Ten coils of 45 turns of 0.4 mm wire must be kept off the steel of a 32 mm stator stack. One insulator enters from each end, so 10,000 a year. Heights are from the stack's end face, radii from the axis.

- Slots: between ten-sided outlines 19.4 and 25.4 mm from the axis to their flats; pole necks 4 mm wide, at 36°.
- Coil ends are 3 mm thick.
- At the rear, a 0.8 mm connection board lies at 4.2 mm. It has notches 4 mm wide at 72° and 252°, from 24.2 mm radius outwards, to clock it.
- Two barbed terminal pins a pole, 0.8 x 5 mm, stand 19.4 mm out and 3.2 mm either side of the pole's middle. Wire must reach them under the board.
- The brackets leave a ring from 36.2 to 53.3 mm across, 6.2 mm high.

The windings are class B, on 24 V, and are wound on in place.

One moulding in PA6-GF30 does four jobs: it lines the slots, carries the coil ends, holds the pins and supports the board. The glass fill keeps it stiff under the wire.

The liners are 15.5 mm long, so the two pieces leave 1 mm between them at mid-stack and each seats on its own end face. Their walls are 1.1 mm with 0.5° of draft, and 0.1 mm clear of the steel.

A 1 mm saddle crosses each pole. With 3 mm of coil on it the wire reaches 4 mm, so the outer fence is 4.2 mm high. The inner fence is only 2.8 mm, with a 3.6 mm wide rest up to 4.2 mm in the middle for the board. The wire passes beside that rest to the pins, which are pressed 2 mm into round posts. Two 3 mm tabs rise 1.2 mm above the fence into the board's notches.

The model, in build123d:

```python
"""Insulator. Ten slot liners below z = 0; saddles and fences for the coil ends, and posts for the terminal pins, above it."""

import math
from build123d import *

POLES = 10
NECK_W, SHOE_U, YOKE_U = 4, 19.4, 25.4  # a pole's neck runs from its shoe to the yoke
LINER_T, LINER_L, LINER_GAP, LINER_LIP, LINER_DRAFT = 1.1, 15.5, 0.1, 5.3, 0.5
SADDLE_T, FENCE_H, TAB_W, TAB_H, TAB_ANGLE = 1, 4.2, 3, 1.2, 72
TERMINAL_D = 0.8
TERMINAL_GRIP = 2
TERMINAL_U = 19.4
TERMINAL_V = 3.2
POST_D = 2.4
POST_H = 2.8
REST_W = 3.6
COIL_V = NECK_W / 2 + LINER_GAP + LINER_T


def polar(r, angle):
    return r * math.cos(math.radians(angle)), r * math.sin(math.radians(angle))


def turned(point, angle):
    return polar(math.hypot(*point), math.degrees(math.atan2(point[1], point[0])) + angle)


def slope(angle):
    return math.tan(math.radians(angle))


POLE_ANGLES = [360 * k / POLES for k in range(POLES)]
TAILS = [(TERMINAL_U, side * TERMINAL_V) for side in (-1, 1)]
TERMINALS = [turned(tail, angle) for angle in POLE_ANGLES for tail in TAILS]
STANDING = (Align.CENTER, Align.CENTER, Align.MIN)


def from_rear(z, points):
    return Locations(*[(x, y, z) for x, y in points])


near, far, neck, corner = SHOE_U + LINER_GAP, YOKE_U - LINER_GAP, NECK_W / 2 + LINER_GAP, slope(180 / POLES)
half = [(far - LINER_T, COIL_V), (near + LINER_T, COIL_V), (near + LINER_T, LINER_LIP), (near, LINER_LIP), (near, neck), (far, neck)]
other = [turned((u, -v), 360 / POLES) for u, v in half[::-1]]
with BuildPart() as insulator:
    with BuildSketch():
        with PolarLocations(0, POLES):
            Polygon(*half, (far, far * corner), *other, (far - LINER_T, (far - LINER_T) * corner), align=None)
    extrude(amount=LINER_L, dir=(0, 0, -1), taper=LINER_DRAFT)
    with BuildSketch():
        RegularPolygon(far, POLES, major_radius=False, rotation=180 / POLES)
    fence = extrude(amount=FENCE_H, taper=LINER_DRAFT, mode=Mode.PRIVATE)
    with BuildSketch():
        RegularPolygon(far - LINER_T, POLES, major_radius=False, rotation=180 / POLES)
    add(fence - extrude(amount=FENCE_H, taper=-LINER_DRAFT, mode=Mode.PRIVATE))
    with BuildSketch():
        with PolarLocations(near + LINER_T / 2, POLES):
            Rectangle(LINER_T, 2 * LINER_LIP)
    extrude(amount=POST_H, taper=LINER_DRAFT)
    # The board rests on the middle of each inner fence, and the wire passes beside it to the pins
    with BuildSketch(Plane.XY.offset(POST_H)):
        with PolarLocations(near + LINER_T / 2, POLES):
            Rectangle(LINER_T - 0.1, REST_W)
    extrude(amount=FENCE_H - POST_H, taper=1)
    with from_rear(0, TERMINALS):
        Cone(POST_D / 2 - 0.05, POST_D / 2 - 0.08, POST_H, align=STANDING)
    with from_rear(POST_H, TERMINALS):
        Hole(TERMINAL_D / 2, TERMINAL_GRIP)
    with BuildSketch():
        with PolarLocations((near + far) / 2, POLES):
            Rectangle(far - near - LINER_T, 2 * COIL_V)
    extrude(amount=SADDLE_T)
    # Two tabs clock the board
    with BuildSketch(Plane.XY.offset(FENCE_H)):
        with PolarLocations(far - LINER_T / 2, 2, TAB_ANGLE):
            Rectangle(LINER_T - 0.2, TAB_W)
    extrude(amount=TAB_H, taper=1)

result = insulator.part
```
